- Pivot between a crawler's tail clevis and its cable swivel. Supply wires pass through one of the two pins, which must be alike; water must pass neither.
- Datum: the swivel's centre, z outward along the pivot axis.
- Swivel: 12 mm bore out to z = 14.8. A 10 mm wire passage crosses it at the centre.
- Clevis: 12 mm bore from z = 15 to 20.5, then 15 mm outward. A cap closes it at z = 30.
- The wires turn off sideways at z = 25 into a 7 mm hole in the clevis. An insulating bush, 7 mm outside and 6.2 mm inside, is pressed into that hole and reaches 3.4 mm into the wired pin's side.
- It is slid in from outside, and must come out again for new seals.
- Load: 2.2 kN across the joint at z = 15, half of the recovery pull.
- Swings 90°; 10 m of water.
- 300 a year, one for each side.

Wires and load share this part, so it is a sleeve: 11.96 mm outside and 7.5 mm inside, turned from 316. Across the joint the 2.2 kN spreads over 68 mm², a mean shear of 32 MPa.

An O-ring on each side of the joint keeps water out of both bores. Their grooves are 10.1 mm across, so a 1.2 mm cord is squeezed by about 21%. They cost strength. At both grooves the wall is only 1.3 mm, and 2.2 kN over the 36 mm² left makes 61 MPa of mean shear, with bending on top. A proof pull has to confirm it.

The 14.8 mm head stops against the clevis's step and ends 0.1 mm short of the cap, so the pin cannot wander. The side hole for the wires lies wholly in the head, where no O-ring passes its edge. The clevis's bush stands in this hole, so the swing cannot turn the wired pin and shear the wires; the bush has to come out before that pin does. The inner end stops at 7 mm, 2 mm short of the cross passage, and both mouths are chamfered 0.8 mm to spare the insulation. The side hole's inner edge, round which the wires bend, stands 0.25 mm past the bush and could cut their insulation if it were sharp, so it is rounded by 0.3 mm.

CAD program (FreeCAD, mm):

```python
"""Swivel pin. A sliding sleeve, open at both ends so that the wires can be led round their corner."""

import FreeCAD as App
import Part
from FreeCAD import Vector

LEAD_IN = 0.3
PLAY = 0.04
SWIVEL_WIRE_X = 25
PIN_HEAD = (20.5, 30)  # the swivel pins' heads span the wires' hole, so no O-ring touches its edge


def turned(*corners):
    """Revolves an outline of (diameter, height) corners; a third number chamfers its corner."""
    spots, points = [Vector(0, c[0] / 2, c[1]) for c in corners], []
    for k, (spot, corner) in enumerate(zip(spots, corners)):
        beside = (spots[k - 1], spots[(k + 1) % len(spots)])
        points += [spot + (b - spot).normalize() * corner[2] for b in beside] if len(corner) > 2 else [spot]
    outline = Part.makePolygon(points + points[:1])
    return Part.Face(outline).revolve(Vector(0, 0, 0), Vector(0, 0, 1), 360)


d = 12 - PLAY
grooves = [corner for z in (11, 17) for corner in ((d, z), (10.1, z), (10.1, z + 1.6), (d, z + 1.6))]
part = turned((7.5, 7, 0.8), (d, 7, LEAD_IN), *grooves, (d, PIN_HEAD[0]), (14.8, PIN_HEAD[0]), (14.8, PIN_HEAD[1] - 0.1, LEAD_IN), (7.5, PIN_HEAD[1] - 0.1, 0.8))  # its seam keeps clear of the side hole

hole = Part.makeCylinder(7 / 2, 8)
hole.Placement = App.Placement(Vector(0, 0, SWIVEL_WIRE_X), App.Rotation(Vector(1, 1, 1), 120))  # along +x, its seam towards +y
part = part.cut(hole)

inner_edge = [e for e in part.Edges if 1 < e.CenterOfMass.x < 7.5 / 2]
part = part.makeFillet(0.3, inner_edge)  # the wires bend round the hole's inner edge

result = part
Part.show(result)
```
